The arm carries one leg of a skin-walking robot. It joins the moving tab of a horizontal servo to the board of an upright one.

Datum: middle of the tab, on the face of the horizontal servo's board. X points outward, Y backward along the stride, Z down. The tab is 4.5 mm along Y and 1 mm thick; it leaves the housing at X 4.5 and ends at X 6.3. That servo's motor clamps begin 2.3 mm above the tab's centre line.

The upright board fills X 21.4 to 22.1. Its front edge is at Y −3.0 and is free from Z −2.0, where an ear projects forward, to Z 6.2. Between X 15.4 and the board, the upright servo's frame and motor fill the space behind Y −1.0; beside the board, two screw bosses 1.7 mm across reach Y −1.9, centred on Z −4.2 and Z 3.3.

The foot can pull with 1.9 N along Z, at X 10.7, Y 6.1. Alignment comes from an assembly fixture. Ten a year; every gram counts.

Both neighbours are too small for screws, so the arm is glued at each end: a blind socket over the tab and a fork over the board's edge. Each has 0.2 mm of glue a side, so that the fixture rather than the print sets the alignment.

The socket is 6.2 × 4.4 mm outside. Its half height of 2.2 mm passes under the motor clamps, and a channel along its mouth catches surplus epoxy. The fork laps the board by 1.5 mm between 0.8 mm jaws. Its end is 4 mm high and stops under the board's ear at Z −2.0.

Between them the beam swings forward, so its back face clears the upright servo's frame by about 0.6 mm. It is about 3.5 × 3.3 mm there. The foot's pull bends it with 1.9 × 9.7/6.35 = 3 MPa near the fork and twists it with about 2 MPa, which is little for the resin.

Stereolithography makes this curved shape without tooling. It is printed lying down, with the layers along the beam.

The model, in build123d:

```python
"""Left arm."""

from build123d import *

ON_FLOOR = (Align.CENTER, Align.CENTER, Align.MIN)
JIG_GAP = 0.2
LEAD_IN = 0.3
LEFT_STRIDE_Y = -3.6
LEFT_LIFT_X = -20.3
LEFT_Y = 2.5
SERVO_BOARD_T = 0.7
EDGE_HIGH = 9.1
HOUSING_H = 4.5
SCREW_H = 2.8
TAB_L, TAB_T, TAB_TOP = 4.5, 1, 6.3
MASK_T = 0.2  # the PTFE film that covers a servo's slot while its tab is glued
SOCKET_FROM, SOCKET_TO, SOCKET_L, SOCKET_H = HOUSING_H + MASK_T, TAB_TOP + 0.7, 6.2, 4.4
TRAP_L = 7
ARM_END_H, FORK_BACK, FORK_LAP, JAW_T = 4, 2.2, 1.5, 0.8
LEFT_ARM = [(6.9, -2.8, 2.8, 4.2), (8.8, -3.9, 0.4, 3.4), (12, -4.7, -1.2, 3.3), (16.5, -5, -1.5, 3.3), (21, -5.1, -1.6, 3.3)]  # x, front, back, height
SPACER_T = 2
STRIDE_X = SPACER_T / 2 + SERVO_BOARD_T


def pocket(length, width, depth, mouth_l=0):
    """The room of a glued socket for a tenon of that size, from its mouth along Z, with a lead-in.
    mouth_l: the lead-in runs on as a channel of that length."""
    length, width = length + 2 * JIG_GAP, width + 2 * JIG_GAP
    with BuildPart() as room:
        with BuildSketch():
            Rectangle(mouth_l or length + LEAD_IN, width + LEAD_IN)
        with BuildSketch(Plane.XY.offset(LEAD_IN)):
            Rectangle(mouth_l or length, width)
        loft()
        Box(length, width, depth, align=ON_FLOOR)
    return room.part


def tab_pocket():
    """For the 4.5 x 1 tab of the linear servo, whose top it stops on. It is blind, and is put together wet: the tab's three holes are
    filled first, and 4.5 mm3 of epoxy are metered onto the socket's floor. The tab drives that up all its sides, with the air ahead of it.
    Any surplus leaves by the channel along the mouth, over the PTFE film that masks the servo's slot."""
    return pocket(TAB_L, TAB_T, TAB_TOP - SOCKET_FROM, TRAP_L)


rows = LEFT_ARM
board_x = SCREW_H - LEFT_LIFT_X - STRIDE_X
edge_y = LEFT_Y - EDGE_HIGH - LEFT_STRIDE_Y

room, jaws = tab_pocket(), pocket(SOCKET_L, SERVO_BOARD_T, FORK_LAP)
slot = SERVO_BOARD_T + 2 * JIG_GAP
middle = board_x + SERVO_BOARD_T / 2
with BuildPart() as part:
    for x, front, back, height in rows:
        with BuildSketch(Plane.YZ.offset(x)), Locations(((front + back) / 2, 0)):
            RectangleRounded(back - front, height, 0.4)
    loft()
    with BuildSketch(Plane.YZ.offset(SOCKET_FROM)):
        RectangleRounded(SOCKET_L, SOCKET_H, 0.6)
    extrude(amount=SOCKET_TO - SOCKET_FROM)
    with BuildSketch(Plane.XZ.offset(FORK_BACK - edge_y)):
        with Locations((middle, 0)):
            RectangleRounded(slot + 2 * JAW_T, rows[-1][3] + 0.1, 0.25)
        with Locations((middle + JAW_T / 2, 0)):
            RectangleRounded(slot + JAW_T, ARM_END_H, 0.25)
    extrude(amount=-FORK_BACK - FORK_LAP)
    with Locations(Plane((middle, edge_y + FORK_LAP, 0), (0, 0, 1), (0, -1, 0))):
        add(jaws, mode=Mode.SUBTRACT)
    with Locations(Plane.YZ.offset(SOCKET_FROM)):
        add(room, mode=Mode.SUBTRACT)

result = part.part
```
